- Front half of a mains-powered bench pump's housing, with controls read from above.
- Datum: pump's middle, bench, front face of the steel chassis wall.
- The wall has 5 mm holes 58 mm either side, 32 and 102 mm up.
- A metal nose, 80 × 66 mm with 6 mm corner radii, centred 66 mm up, passes through and carries the pumping head 28 mm forward. Its shoulder, 14.5 mm forward, holds foam to be squeezed to 2 mm.
- Controls, (right, up) from the screen's middle: glass 69.2 × 50 at (2.8, 0); keys at (±47.5, 12 and −7); an infrared eye at (−47.5, −22); board screws at (±55.5, 25 and −17). The board's front lies 9.4 mm under the control face. A 0.3 mm film, 113 × 79 mm, covers them, with a window over the glass.
- A rear shell's 1.2 mm lip laps over it.
- Two feet, 16 mm across and 8 mm high, are glued under it, 73 mm either side and 3 mm forward.
- Fingers press with 40 N.
- Water and ethanol spills, IP31, 0 to 40 °C.
- Pump limits: 200 mm wide, 220 mm high.
- 2,000 a year.

The part joins a curved outside to many fixed points inside, so I mould it in one piece. ABS V0 is flame-retardant, which suits a mains housing; ethanol on it needs a test. Walls are 3 mm.

- **Control face:** it slopes at 42° to the bench. The glass and key openings run along the mould's pull, so they need no slides. The 5 mm eye hole and the 2.3 mm board-screw holes must be square to the face, so they are drilled. A 0.3 mm recess sets the film flush.
- **Nose window:** it clears the nose by 0.5 mm. Its collar ends 16.5 mm forward of the chassis, which leaves the foam 2 mm.
- **Chassis:** four bosses reach back to the wall and take tapping screws.
- **Behind the head:** a flat 126 mm wide lies 6.5 mm behind the nose's face, so spills can fall between head and housing.
- **Seam:** a tongue reaches 3 mm under the shell's lip, with 0.2 mm play.

CAD program (CadQuery, mm):

```python
"""Front. x runs right from the pump's middle, z up from the bench and y to the rear; the chassis wall's front face is at y = 22."""

import cadquery as cq
from math import cos, dist, radians, sin, tan

SIDES, DRAFT = (-1, 1), 1
RIGHT = (1, 0, 0)
WALL, CORNER_X, BOTTOM_Z, FLAT_Y, REAR_Y = 3, 74, 7.6, 0.5, 248
SIDE_DRAFT = 0.8
WIDEST_Y = 48
LAP = 3.5
CREASE_R = 3
RECESS_W = 126
FRONT = {"crown": [(4.5, 0), (-1, 45), (-3, 80), (0, 115), (6.5, 137), (19, 161), (36, 181), (56, 191), (77, 194.5), (100, 196)],
         "edge": [(6, 0), (0, 45), (-2, 80), (1, 115), (7.5, 137), (20, 158), (36, 172), (56, 179.5), (77, 182), (100, 183.5)],
         73: [(5, 0), (-1, 45), (-3, 80), (0, 115), (6, 139), (18.5, 161), (35, 177), (56, 186), (77, 189), (100, 190.5)],
         79: [(8, 0), (3, 42), (1, 75), (5.5, 106), (12, 125), (24, 143), (39, 153), (55, 157.5), (71, 159), (100, 160.5)],
         92: [(14, 0), (9, 40), (7.5, 68), (13, 95), (19, 106), (29, 116), (41, 124), (53, 128.5), (66, 131), (100, 133)]}
BACK = {"crown": [(30, 196.5), (77, 194.5), (114, 191.5), (161, 185.5), (207, 176.5), (255, 164.5)],
        "edge": [(30, 184), (77, 182), (114, 179), (161, 173), (207, 164), (255, 152)],
        73: [(30, 191), (77, 189), (114, 186), (161, 180), (207, 171), (255, 159)],
        79: [(30, 160.5), (71, 159), (110, 156), (155, 149), (200, 138), (255, 121)],
        92: [(30, 132), (66, 131), (103, 128.5), (146, 121), (192, 110), (255, 92)]}
SIDE = [(85.5, BOTTOM_Z), (87.5, 14), (90.5, 72), (85, 150)]  # half width against height
SEAM = [(42, 0), (40, 44), (42.5, 73), (49, 98), (58, 121), (66, 140), (70, 162), (75, 182), (79, 200)]
LAP_WALL, LAP_PLAY = 1.2, 0.2  # the shell's lip over the front's tongue
FRONT_SCREWS = [(s * 58, z) for s in SIDES for z in (32, 102)]
SLOPE, SCREEN_UP = 42, 42.5
FACE = cq.Plane((0, 6 + SCREEN_UP * cos(radians(SLOPE)), 134 + SCREEN_UP * sin(radians(SLOPE))), RIGHT, (0, -sin(radians(SLOPE)), cos(radians(SLOPE))))
SINK = 0.3
EMBOSS = 0.7
KEY_H = 9.5
KEY_GAP = 0.3
KEYS = [(s * 47.5, v) for s in SIDES for v in (12, -7)]
EYE = (-47.5, -22)
EYE_D = 5
GLASS = (69.2, 50)
GLASS_X = 2.8
PANEL_TOP = EMBOSS - SINK - KEY_GAP - KEY_H
PANEL_SCREWS, PILOT_HOLE = [(s * 55.5, v) for s in SIDES for v in (25, -17)], 2.3
MOTOR_Y = 22
AXIS_Z = 64
MOUNT_V = 2
NOSE = (80, 66)
NOSE_R = 6
SEAL_Y = 5.5


def taper(d, start, end, at, draft):
    """A pin or boss along y, d across at start, that grows by the draft toward end."""
    run = abs(end - start)
    return cq.Solid.makeCone(d / 2, d / 2 + run * tan(radians(draft)), run, cq.Vector(at[0], start, at[1]), cq.Vector(0, end - start, 0))


def flared(plane, outline, start, height, draft):
    """A block on the plane, from start over height, that widens by the draft and keeps its corners sharp."""
    wide = outline.offset2D(abs(height) * tan(radians(draft)), "intersection")[0]
    ends = [outline.moved(cq.Location((0, 0, start))), wide.moved(cq.Location((0, 0, start + height)))]
    return cq.Solid.makeLoft(ends).moved(cq.Location(plane))


def rounded(width, height, radius):
    """The outline of a rectangle with round corners."""
    outline = cq.Workplane().rect(width, height).val()
    return outline.fillet2D(radius, outline.Vertices())


def side_view(x, points, inset, corners):
    """A wire across x: a smooth line through the points, moved inward, and closed over the corners."""
    line = cq.Edge.makeSpline([cq.Vector(p) for p in points])
    params = [0.0]  # the spline runs by the chords between its points
    for p, q in zip(points, points[1:]):
        params.append(params[-1] + dist(p, q))
    moved = [cq.Vector(p) + line.tangentAt(u, "parameter").cross(cq.Vector(0, 0, inset)) for p, u in zip(points, params)]
    return (
        cq.Workplane("YZ", origin=(x, 0, 0))
        .spline(moved)
        .polyline(corners(moved[0], moved[-1]), includeCurrent=True)
        .close()
        .val()
    )


def barrel(y, inset):
    """The section of the bulged sides and the bottom."""
    (x0, z0), *arc = [(x - inset, z) for x, z in SIDE]
    foot, (low, mid, top) = (x0 + inset / 3, z0 + inset), [(x, z + inset / 3) for x, z in arc]
    return (
        cq.Workplane("XZ", origin=(0, y, 0))
        .polyline([(-low[0], low[1]), (-foot[0], foot[1]), foot, low])
        .threePointArc(mid, top)
        .lineTo(top[0], 205)
        .lineTo(-top[0], 205)
        .lineTo(-top[0], top[1])
        .threePointArc((-mid[0], mid[1]), (-low[0], low[1]))
        .close()
        .val()
    )


def hull(front, inset=0):
    """The smooth body of the front or of the shell, less a wall of inset; both run on past the seam."""
    rows, lean, ends = (FRONT, -1, (-10, 95)) if front else (BACK, 1, (35, REAR_Y - inset))
    rim = [tuple(a + (b - a) * (95 / CORNER_X) ** 2 for a, b in zip(p, q)) for p, q in zip(rows["crown"], rows["edge"])]
    under = lambda a, b: [(b.x, -9), (a.x, -9)]
    over = lambda a, b: [(b.x, 230), (-30, 230), (-30, a.y)]
    cove = cq.Solid.makeLoft([side_view(x - 0.76 * inset, rows[x], 0.72 * inset, over) for x in (73, 79, 92)])
    body = cq.Solid.makeLoft([side_view(x, row, inset, under) for x, row in ((-95, rim), (0, rows["crown"]), (95, rim))])
    sides = cq.Solid.makeLoft([barrel(y, inset + lean * (y - WIDEST_Y) * tan(radians(SIDE_DRAFT))) for y in ends])
    return cq.Workplane(obj=body).intersect(sides).cut(cove).cut(cove.mirror("YZ"))


def before_seam(shift):
    """All that lies in front of the seam, moved back by shift."""
    seam = [(y + shift, z) for y, z in SEAM]
    return (
        cq.Workplane("YZ")
        .spline(seam)
        .lineTo(seam[-1][0], 260)
        .lineTo(-60, 260)
        .lineTo(-60, -60)
        .lineTo(seam[0][0], -60)
        .close()
        .extrude(150, both=True)
    )


def hollows(inset):
    """The sunk control face, and the flat behind the head."""
    waist, end = 60.5 + inset / 2, 67.5 + inset / 2
    control = (
        cq.Workplane()
        .moveTo(-end, -50)
        .lineTo(end, -50)
        .threePointArc((waist, -4), (end, 38))
        .lineTo(end, 60)
        .lineTo(-end, 60)
        .lineTo(-end, 38)
        .threePointArc((-waist, -4), (-end, -50))
        .close()
        .val()
    )
    flat = cq.Workplane().center(0, 75).rect(RECESS_W + inset, 120).val()
    return cq.Workplane(obj=flared(FACE, control, -inset, 18 + inset, 32)).union(
        flared(cq.Plane.named("XZ"), flat, -FLAT_Y - inset, 6 + inset, 25)
    )


def overlay_face(play=0):
    """The outline of the overlay: straight sides, a flat bottom and an arched top."""
    x, shoulder, heel = 56.5 + play, 30.5 + play, -39 - play
    outline = (
        cq.Workplane()
        .moveTo(x, heel)
        .lineTo(x, shoulder)
        .threePointArc((0, 40 + play), (-x, shoulder))
        .lineTo(-x, heel)
        .close()
        .val()
    )
    return outline.fillet2D(5, outline.Vertices())


def nose_face(play=0):
    return rounded(NOSE[0] + 2 * play, NOSE[1] + 2 * play, NOSE_R + play)


def front_moulding():
    front = hull(True)
    front = front.edges().filter(lambda e: e.Length() > 170 and abs(e.Center().x) > 50).fillet(CREASE_R)
    front = front.cut(hollows(0)).intersect(before_seam(0))
    front = front.union(hull(False, LAP_WALL + LAP_PLAY).intersect(before_seam(LAP)).cut(before_seam(-1)))  # tongue under the shell
    front = front.cut(hull(True, WALL).cut(hollows(WALL)))
    for at in FRONT_SCREWS:  # bosses for the chassis
        front = front.union(taper(8.5, MOTOR_Y, 2.5, at, 0.6))
        front = front.cut(taper(3.1, WALL + 1, MOTOR_Y, at, 0.6))
    window = cq.Plane.named("XZ", (0, 0, AXIS_Z + MOUNT_V))  # collar and window for the motor mount
    front = front.union(flared(window, nose_face(3), -SEAL_Y, WALL, DRAFT))
    front = front.cut(flared(window, nose_face(0.5), 1, -SEAL_Y - 2, DRAFT))
    front = front.cut(flared(FACE, overlay_face(0.2), -SINK, 1, 50))
    for at, (wide, long), r in [((GLASS_X, -1.6), (GLASS[0] + 1.6, GLASS[1] + 5), 0.5), *[(at, (9, 11), 2.5) for at in KEYS]]:  # openings along the mould's pull
        pull = cq.Plane.named("XZ", FACE.toWorldCoords((*at, -SINK)).toTuple())
        front = front.cut(flared(pull, rounded(wide, long * sin(radians(SLOPE)), r), long / 2, -long - 6, 0.6))
    for x, v in PANEL_SCREWS:  # lugs for the control board, sloped to the pull
        front = front.union(
            cq.Workplane(FACE)
            .workplane(offset=PANEL_TOP)
            .center(x, v)
            .rect(5.8, 5.8)
            .workplane(offset=-2 - PANEL_TOP)
            .center(0, -8.8 / 2)
            .rect(6.2, 5.8 + 8.8)
            .loft()
        )
    return front


pilots = cq.Workplane(FACE).workplane(offset=PANEL_TOP).pushPoints(PANEL_SCREWS).circle(PILOT_HOLE / 2).extrude(-2 - PANEL_TOP)
eye = cq.Workplane(FACE).workplane(offset=-WALL - 1).pushPoints([EYE]).circle(EYE_D / 2).extrude(WALL + 1)

result = front_moulding().cut(pilots).cut(eye)
```
